People open a self-closing laboratory refrigerator by this handle, often with something in the other hand, and it has to stand a pull of 150 N at its middle. It sits on the flat PVC front of the door's upright, which is 35 mm wide and has two 5.5 mm holes, 428 mm apart on a vertical line 14 mm from the door's free edge; wall and backing strip are 5 mm thick together, and fixings can only come from behind. With the door open at a right angle, a neighbouring bench is 61 mm from the door's face, the surface is wiped with detergent and alcohol, and 3,000 doors are built each year.

A single bowed bar gives grip and feet in one piece, without a mould. It is extruded aluminium, 28 mm wide and 12 mm thick, with 2 mm rounded edges. Centred on the holes, its 28 mm runs exactly to the door's edge.

Taken as a beam between the screws, it carries 150 × 428 / 4 = 16,050 N·mm, which is 16,050 / 672 = 24 MPa, far below what 6063-T6 bears.

The bow leaves 34 mm behind the bar for fingers and stands 46 mm off the door, inside the 61 mm available. Its ends turn through 50 mm radii, where the outer skin stretches 6/50 = 12%. Aged 6063 could crack at that, so the bar is bent soft and aged afterwards.

Each foot is flat for 24 mm, with its hole in the middle. M5 threads 8 mm deep take screws from inside the door, and the holes stop 2.8 mm below the front, which stays unbroken. Powder coating gives a surface that wipes clean.

The part in CadQuery (millimetres):

```python
"""Handle."""

from math import cos, radians, sin
import cadquery as cq

HANDLE_SECTION = (12, 28)
HANDLE_FOOT = 24
HANDLE_ANGLE, HANDLE_KNEE, HANDLE_BOW = 19, 50, 570
HANDLE_HALF = HANDLE_FOOT + (HANDLE_KNEE + HANDLE_BOW) * sin(radians(HANDLE_ANGLE))
HANDLE_HOLES = (-214, 214)


def path_handle():
    y = -HANDLE_SECTION[0] / 2
    rise = 1 - cos(radians(HANDLE_ANGLE))
    knee_y = y - HANDLE_KNEE * rise
    knee_z = HANDLE_BOW * sin(radians(HANDLE_ANGLE))
    bow_y = y - (HANDLE_KNEE + HANDLE_BOW) * rise
    return (
        cq.Workplane("YZ")
        .moveTo(y, -HANDLE_HALF)
        .lineTo(y, HANDLE_FOOT - HANDLE_HALF)
        .tangentArcPoint((knee_y, -knee_z), relative=False)
        .threePointArc((bow_y, 0), (knee_y, knee_z))
        .tangentArcPoint((y, HANDLE_HALF - HANDLE_FOOT), relative=False)
        .lineTo(y, HANDLE_HALF)
    )


HANDLE_DRILL, HANDLE_THREAD = 9.2, 8

section = cq.Sketch().rect(HANDLE_SECTION[1], HANDLE_SECTION[0]).vertices().fillet(2)
handle = (
    cq.Workplane("XY", origin=(0, -HANDLE_SECTION[0] / 2, -HANDLE_HALF))
    .placeSketch(section)
    .sweep(path_handle())
)

holes = cq.Workplane("XZ").pushPoints([(0, z) for z in HANDLE_HOLES])
handle = handle.cut(holes.circle(5 / 2).extrude(HANDLE_THREAD))  # M5
handle = handle.cut(holes.circle(4.2 / 2).extrude(HANDLE_DRILL))

result = handle
```
